When a gripper's two jaws open, a gap appears between them above its mechanism. A small fixed cover has to span the middle of that gap. Datum: midway between the two rails, level with their tops; x across the jaws, y along their travel, z up.

- The jaws slide beneath it along y. Their heads are 14.94 mm wide and reach z 2.6 mm.
- The rails carry it, with one M2 thread in each at x ±12 mm; their outer edges are at x ±21.5 mm.
- Fingers on the closed jaws come within 4.5 mm of the middle on both sides, so the cover must fit between them and stay low.
- It carries no working load, only knocks and the pull of its screws.
- Greasy surroundings, 5 to 60 °C.
- Make 1,000 a year, all alike.

With no working load, plastic will do, and acetal stands the grease. The shape draws straight up and down, so a two-plate mould without slides makes it complete, screw seats included. That keeps the tool simple enough to consider for 1,000 a year.

The bridge is 32.5 mm long, 7.5 wide and 4.5 high. Its arch is 2.9 mm high, which clears the jaws by 0.3 mm, and leaves a deck 1.6 mm thick. The arch narrows from 15.9 mm at the feet to 15.6 at the top, so the core draws freely and each side still clears by 0.3 mm.

The legs would be solid lumps and sink as they cool. Two pockets, 2.6 mm deep, core each one from below, either side of the screw. Outer walls have 1° of draft.

Countersunk seats put the M2 heads 0.3 mm below the top, and the upper edges are rounded, so nothing catches a part or a sleeve.

The model, in CadQuery:

```python
"""Bridge. Origin between the feet."""

import math
import cadquery as cq

BRIDGE_L, BRIDGE_W, BRIDGE_H = 32.5, 7.5, 4.5
BRIDGE_END, BRIDGE_EDGE = 0.8, 0.5
ARCH_W, ARCH_H, INSIDE_R = 15.6, 2.9, 0.45
DRAFT, SHUT_OFF = 1, 3
BRIDGE_SCREW_X, BRIDGE_HOLE, RECESS_D, HEAD_SUNK = 12, 2.2, 4.2, 0.3
CORING_W, CORING_L, CORING_DEPTH, CORING_PITCH = 1.1, 5, 2.6, 5.2  # pockets under the legs
SMALL_M = 2
SMALL_HEAD_H = 1.2
COUNTERSINK_Z = BRIDGE_H - HEAD_SUNK - SMALL_HEAD_H + (RECESS_D - SMALL_M) / 2
SIDES = (-1, 1)


def arch_room(width):
    """The room under the bridge's deck, through which the jaws pass."""
    top = ARCH_W / 2
    bottom = top + ARCH_H * math.tan(math.radians(SHUT_OFF))
    return (
        cq.Workplane("XZ")
        .polyline([(-bottom, 0), (bottom, 0), (top, ARCH_H), (-top, ARCH_H)])
        .close()
        .extrude(width / 2, both=True)
        .edges(">Z and |Y")
        .fillet(INSIDE_R)
    )


arch = arch_room(BRIDGE_L)
bridge = (
    cq.Workplane("XY")
    .rect(BRIDGE_L, BRIDGE_W)
    .extrude(BRIDGE_H, taper=DRAFT)
    .edges(">Z and |Y")
    .chamfer(BRIDGE_END)
    .edges("not <Z")
    .fillet(BRIDGE_EDGE)
    .cut(arch)
)
screws = [(side * BRIDGE_SCREW_X, 0) for side in SIDES]

# cored legs
coring = (
    cq.Workplane("XY")
    .pushPoints([(x + side * CORING_PITCH / 2, y) for x, y in screws for side in SIDES])
    .slot2D(CORING_L, CORING_W, 90)
    .extrude(CORING_DEPTH, taper=DRAFT)
    .edges(">Z")
    .fillet(INSIDE_R)
)
bridge = bridge.cut(coring)

# seats of the countersunk screws
seats = cq.Workplane("XY", origin=(0, 0, COUNTERSINK_Z))
heads = seats.pushPoints(screws).circle(RECESS_D / 2).extrude(BRIDGE_H)
bridge = (
    bridge.copyWorkplane(seats)
    .pushPoints(screws)
    .cskHole(BRIDGE_HOLE, RECESS_D, 90)
    .cut(heads)
)

result = bridge
```
